A hoist-hung vacuum lifter has a housing whose upper cross member also stores vacuum. This is that member. Datum: its middle, x along it, y across.

- It hangs from a 10 mm steel lifting plate that straddles it at x = 0, with an opening for a body 100 mm wide.
- Two steel side channels, 100 mm deep in y, carry the rest from below. Their outer faces lie at x = ±158.
- Pull at the plate: 1.1 kN in use, 1.7 kN at proof load.
- Inside: at least 1.1 litres at 0.85 bar below the air, with no leak.
- Four steel hose sockets, 20 mm across with 8.8 mm bores, open into its underside at (-44, 22), (44, 0), (76, 22) and (134, -28).
- Length over the closed ends: 330 mm at most.
- Damp yards; 10 a year.

One piece has to be both a beam and a vessel, so I start from closed section. Ten a year suits stock tube: rectangular 100 x 50 x 3 in S235, sawn to 314 mm. Plates over the open ends leave it well inside 330 mm.

The 100 mm width matches the channels and the lifting plate's opening. Inside, 94 x 44 x 314 gives 1.3 litres.

Strength is no trouble. At proof load the tube spans 312 mm between the channels and sees about 9 MPa (1,700 x 312 / 4 over roughly 14,200 mm³). Vacuum matters more: the wide wall, taken as simply supported, reaches 67 MPa.

A 3 mm wall is too thin for a pipe thread, so the underside gets only plain 9 mm holes, just larger than the sockets' bores. The sockets are welded over them. Mild steel takes those welds, and the ones to plate and channels.

The part in build123d (millimetres):

```python
"""Top tube."""

from build123d import *

HOUSE_W = 320
HOUSE_D = 100
TANK_H, TANK_WALL, TANK_R, CAP_T = 50, 3, 6, 3
TANK_L = HOUSE_W - 2 * CAP_T
TANK_PORTS = {"ejector": (-44, 22), "valve": (44, 0), "switch": (76, 22), "link": (134, -28)}
PORT_HOLE = 9
UP = (Align.CENTER, Align.CENTER, Align.MIN)


def box_tube(w, h, wall, r, length):
    """Hollow section along X."""
    with BuildPart() as p:
        with BuildSketch(Plane.YZ):
            RectangleRounded(w, h, r)
            RectangleRounded(w - 2 * wall, h - 2 * wall, r - wall, mode=Mode.SUBTRACT)
        extrude(amount=length / 2, both=True)
    return p.part


with BuildPart() as p:
    add(box_tube(HOUSE_D, TANK_H, TANK_WALL, TANK_R, TANK_L))
    with Locations([(x, y, -TANK_H / 2) for x, y in TANK_PORTS.values()]):
        Cylinder(PORT_HOLE / 2, TANK_WALL, align=UP, mode=Mode.SUBTRACT)

result = p.part
```
